Job: close the back of a combat robot's electronics bay and keep its battery in place. Datum: top of the floor plate, centre of the robot; x rearward, y right, z up, mm.

The floor plate ends at x 46 and has M3 screws at x 39.5, y 0 and ±30.5. The lid's underside is at z 26, with screws at the same places. Side rails stand at y ±53, each with an M3 screw coming in at x 41, z 12.

The battery is 20 × 90 × 24, weighs 100 g and is centred on (24.1, 4). It wants 1.5 mm foam on every side and lifts out upward; its leads leave high at the left end. Two gearmotors reach back to x 11. A hard plug, 16 long and centred at y −2.7, lies in front of the pack near the lid and must not dent it.

A landing makes the pack push with 50 N in any direction. Two walls a year.

Wall and battery pocket become one piece, because the pack then needs no straps or bracket. Powder-printed PA12 suits the thin screens and hollows, and two a year would never pay for a mould.

The wall is 10.3 mm deep at the screws. Between them it is hollow, with a 4 mm back and a 1.2 mm front skin, which saves mass. Posts 7.6 mm wide carry M3 inserts from above and below, and 8 mm ends take the rails' screws.

A 1.2 mm screen, 21 mm high, fits between pack and gearmotors, and leans on them when the pack pushes forward. It rises to 25 mm over a 16 mm width, so that the plug cannot press on the pack. Fins 12 mm high close the ends and leave the leads free above. The right one backs onto the rail. The left one is 2 mm thick and 23 mm long. With a screen that ended at this fin, its front end could move sideways, and 50 N at 11.6 mm would give up to 580 N mm on 8 mm³, or 73 MPa, where PA12 breaks at about 48 MPa. So the screen runs on 7.5 mm to the left rail, at y −53; the fin is held at both ends, and 50 N gives 145 N mm, or 18 MPa.

The part in FreeCAD (millimetres):

```python
"""Rear wall. Closes the bay. Its flat face, two fins and a screen make the battery's pocket; between the screws it is hollow."""

import FreeCAD as App
import Part
from FreeCAD import Vector

INSERT_D = 4
INSERT_HOLE = 5.5
WHEEL_D = 64
AXLE_Z = WHEEL_D / 2
PLATE_T, FLOOR_Z, BAY_H = 2, 20, 24
ROOF_Z = FLOOR_Z + BAY_H
DECK_Z = ROOF_Z + PLATE_T
TAIL_X = 46
RAIL_IN = 53
WALL_SCREW_X = 39.5
WALL_SPOTS = [(WALL_SCREW_X, y) for y in (-30.5, 0, 30.5)]
WALL_T, BOSS_D, TIE_X, END_POST_W = 4, 7.6, 41, 8
FIN_T, FIN_H, SCREEN_T, SCREEN_H = 2, 12, 1.2, 21
BATTERY_AT = (24.1, 4)
BATTERY = (20, 90, 24)
BATTERY_PLAY = (0.1, 1)
PAD_T = 1.5
XT30_AT = (6, -2.7, 43.2)
XT30 = (8, 10.2, 5.2)
POCKET_XS, POCKET_YS = ([BATTERY_AT[k] + s * (BATTERY[k] / 2 + BATTERY_PLAY[k] + PAD_T) for s in (-1, 1)] for k in (0, 1))
WALL_INSERTS = (
    [((x, y, DECK_Z - FLOOR_Z), (0, 0, 1)) for x, y in WALL_SPOTS]
    + [((x, y, 0), (0, 0, -1)) for x, y in WALL_SPOTS]
    + [((TIE_X, s * RAIL_IN, AXLE_Z - FLOOR_Z), (0, s, 0)) for s in (-1, 1)]
)

(screen, front), (left, right) = POCKET_XS, POCKET_YS
posts = [-RAIL_IN + END_POST_W - BOSS_D / 2, *[y for _, y in WALL_SPOTS], RAIL_IN - END_POST_W + BOSS_D / 2]
height = DECK_Z - FLOOR_Z

wall = Part.makeBox(TAIL_X - front, 2 * RAIL_IN, height, Vector(front, -RAIL_IN, 0))
hollows = []
for a, b in zip(posts, posts[1:]):
    hollow = Part.makeBox(
        TAIL_X - WALL_T - front - SCREEN_T, b - a - BOSS_D, height,
        Vector(front + SCREEN_T, a + BOSS_D / 2, 0),
    )
    uprights = [e for e in hollow.Edges if e.BoundBox.ZLength > height / 2]
    hollows.append(hollow.makeFillet(1.5, uprights))
wall = wall.cut(hollows)

added = []
for y0, y1 in ((left - FIN_T, left), (right, RAIL_IN)):
    added.append(Part.makeBox(front - screen, y1 - y0, FIN_H, Vector(screen, y0, 0)))
# the screen reaches both rails, so that the left fin is held at both ends
added.append(Part.makeBox(SCREEN_T, 2 * RAIL_IN, SCREEN_H, Vector(screen - SCREEN_T, -RAIL_IN, 0)))
# the screen rises between the pack and its plug
added.append(Part.makeBox(SCREEN_T, 2 * XT30[0], BAY_H + 1, Vector(screen - SCREEN_T, XT30_AT[1] - XT30[0], 0)))
wall = wall.fuse(added).removeSplitter()

wall = wall.cut([Part.makeCylinder(INSERT_D / 2, INSERT_HOLE, Vector(*at), -Vector(*way)) for at, way in WALL_INSERTS])

result = wall
Part.show(result)
```
